In each of the drone's rotor motors a 12 mm shaft turns in two 6001 ball bearings (12 x 28 x 8 mm). Their facing sides are 14.5 mm apart. An M5 screw in the shaft's end squeezes the whole stack of inner rings against the motor's bell, with up to 5 kN.

Something must carry that squeeze from one inner ring to the other. The inner rings measure 17.1 mm over their shoulders; beyond that come the seals, which stand still. The lower bearing's outer ring is free to slide and is preloaded by a spring, so the bearings don't depend on an exact distance.

The part spins with the shaft at up to 4,500 rpm and is pushed on by hand. The motor is vented, so damp air gets in. Yearly need: 1,800.

A plain sleeve is enough: 14.5 mm long, 12.1 mm bore, 16 mm outside.

The 0.1 mm over the shaft lets it slide on by hand, yet keeps it central enough to spin without noticeable imbalance. The outside stays 0.55 mm inside the inner ring's shoulder all round, so it presses on the ring and never rubs a seal.

The end faces have 86 mm², so 5 kN gives 58 MPa, far below what the steel can bear. The faces must be parallel, or the clamped stack would bend the shaft. Length matters less, because the spring takes up small differences.

It is turned from 303 stainless, which cuts easily and doesn't rust in damp air, so it needs no coating.

CAD program (build123d, mm):

```python
"""Bearing spacer."""

from build123d import *

PITCH = {3: 0.5, 4: 0.7, 5: 0.8, 6: 1.0, 8: 1.25, 10: 1.5, 12: 1.75, 60: 3}
BEARING_WIDE = 8
BEARING_Z = (36, 58.5)
BEARING_SPACER = (12.1, 16)


def drill(bores):
    """Cuts the holes into the part being built. Threads are drawn at their major diameter."""
    cutters = []
    for bore in bores:
        mouth = Plane(Vector(bore.at), z_dir=Vector(bore.along))
        cutters.append(Solid.make_cylinder(bore.d / 2, bore.depth, mouth))
        if bore.mouth:
            cutters.append(Solid.make_cone(bore.mouth / 2, 0, bore.mouth / 2, mouth))
        if bore.kind == "blind tap":
            cutters.append(Solid.make_cylinder((bore.d - PITCH[bore.d]) / 2, bore.depth + 2 * PITCH[bore.d], mouth))
    add(cutters, mode=Mode.SUBTRACT)


def tube(d, wall, length, bores=()):
    with BuildPart() as part:
        with BuildSketch():
            Circle(d / 2)
            Circle(d / 2 - wall, mode=Mode.SUBTRACT)
        extrude(amount=length)
        if bores:
            drill(bores)
    return part.part


SPACER_LENGTH = BEARING_Z[1] - BEARING_Z[0] - BEARING_WIDE


def ring(bore, outside, thick):
    return tube(outside, (outside - bore) / 2, thick)


result = ring(*BEARING_SPACER, SPACER_LENGTH)
```
